A gear motor's shaft must drive a robot's leg through a parallel steel pin, 2 mm thick and knurled at one end, 13 mm off its axis. The shaft is 5.4 mm in diameter, with 3.6 mm across two flats that run back 8.5 mm from its end, and has a 1.8 mm bore into which a 2.3 mm tapping screw can cut; the screw's head is 5.5 mm wide and 1.9 mm high. From the shaft's end, the torso wall is 6.5 mm back and the leg's near face 9.2 mm ahead. The part must pass the motor's full stall torque, 0.078 N m, which puts 6 N on the pin. Children push the pin in, without glue. The kit is cheap and takes 6,000 of these a year, enough to pay for one small tool.

At 6,000 a year one small mould pays, and polypropylene gives a little round a pressed-in pin.

A hub 9.6 mm in diameter goes 4.4 mm back over the shaft and stops 2.1 mm from the torso wall. Its socket has the shaft's two flats with 0.1 mm of play. The flats carry the torque, with about 7 MPa at their edges, and as much again from the pin's overhang.

Ahead of the shaft's end the arm is 9 mm deep, which leaves 0.2 mm to the leg. Solid, it would be a thick lump that sinks as it cools, so it is cored from the leg's side down to a 2 mm web, with walls of about 1.5 mm. The core also hides the retaining screw's head.

The pin's bore is 1.96 mm, a 0.04 mm press fit, and 7 mm deep. Bore and socket have 0.3 mm lead-ins. The outside and the core have 1° of draft.

The model, in FreeCAD:

```python
"""Crank. z = 0 lies on the end of the motor shaft; the pin stands at +x."""

from math import sqrt, tan, radians
import FreeCAD as App
import Part
from FreeCAD import Vector

T = 2.5
SCREW_D = 2.3
RUN = 0.2
BOX_X = 18.8
SHAFT_D, SHAFT_FLATS, SHAFT_L = 5.4, 3.6, 36.8
SIDE_X = BOX_X / 2
THROW = 13
HUB_D, HUB_L, BOSS_D, WEB_T = 9.6, 4.4, 7.4, 2
CORE_D, CORE_L = (6.6, 4.8), 8
SOCKET_PLAY, PIN_FLOOR, DRAFT, LEAD_IN = 0.1, 2, 1, 0.3
PIN_BORE = 1.96
COLLAR_L = 3
SPACERS = 5
CRANK_X = SHAFT_L / 2
SPACER_X = SIDE_X + T + COLLAR_L
LEG_X = SPACER_X + SPACERS * T + RUN
BOSS_L = LEG_X - RUN - CRANK_X


def two_flats(diameter, flats):
    """A circle with two flats that run along x."""
    r, y = diameter / 2, flats / 2
    x = sqrt(r ** 2 - y ** 2)
    return Part.Face(Part.Wire([
        Part.Arc(Vector(x, -y, 0), Vector(r, 0, 0), Vector(x, y, 0)).toShape(),
        Part.LineSegment(Vector(x, y, 0), Vector(-x, y, 0)).toShape(),
        Part.Arc(Vector(-x, y, 0), Vector(-r, 0, 0), Vector(-x, -y, 0)).toShape(),
        Part.LineSegment(Vector(-x, -y, 0), Vector(x, -y, 0)).toShape(),
    ]))


def teardrop(big_d, small_d, length, z):
    """Two circles along x, joined by their tangents."""
    lean = (big_d - small_d) / 2 / length
    level = sqrt(1 - lean ** 2)
    big, small = (big_d / 2 * lean, big_d / 2 * level), (length + small_d / 2 * lean, small_d / 2 * level)
    big_top, big_low = Vector(big[0], big[1], z), Vector(big[0], -big[1], z)
    small_top, small_low = Vector(small[0], small[1], z), Vector(small[0], -small[1], z)
    return Part.Wire([
        Part.Arc(big_top, Vector(-big_d / 2, 0, z), big_low).toShape(),
        Part.LineSegment(big_low, small_low).toShape(),
        Part.Arc(small_low, Vector(length + small_d / 2, 0, z), small_top).toShape(),
        Part.LineSegment(small_top, big_top).toShape(),
    ])


def drafted_teardrop(big_d, small_d, length, z, end_z):
    """A teardrop at z that narrows by the draft up or down to end_z."""
    narrowing = 2 * abs(end_z - z) * tan(radians(DRAFT))
    start = teardrop(big_d, small_d, length, z)
    end = teardrop(big_d - narrowing, small_d - narrowing, length, end_z)
    return Part.makeLoft([start, end], True, True)


crank = drafted_teardrop(HUB_D, BOSS_D, THROW, 0, BOSS_L)
hub = Part.makeCone(HUB_D / 2, HUB_D / 2 - HUB_L * tan(radians(DRAFT)), HUB_L, Vector(0, 0, 0), Vector(0, 0, -1))
crank = crank.fuse(hub).removeSplitter()

# cored out from the leg's side
crank = crank.cut(drafted_teardrop(*CORE_D, CORE_L, BOSS_L, WEB_T))
crank = crank.makeFillet(0.4, [e for e in crank.Edges if abs(e.CenterOfMass.z - WEB_T) < 0.01])

# socket for the TT motor's shaft
socket = two_flats(SHAFT_D + SOCKET_PLAY, SHAFT_FLATS + SOCKET_PLAY).extrude(Vector(0, 0, -HUB_L))
crank = crank.cut(socket)
crank = crank.cut(Part.makeCylinder(PIN_BORE / 2, BOSS_L, Vector(THROW, 0, PIN_FLOOR)))

socket_mouth = [e for e in crank.Edges if abs(e.CenterOfMass.z + HUB_L) < 0.01 and e.Length < HUB_D]
pin_mouth = [e for e in crank.Edges if (e.CenterOfMass - Vector(THROW, 0, BOSS_L)).Length < 0.01]
crank = crank.makeChamfer(LEAD_IN, socket_mouth + pin_mouth)

crank = crank.cut(Part.makeCylinder((SCREW_D + 0.3) / 2, WEB_T))  # for the retaining screw

result = crank
Part.show(result)
```
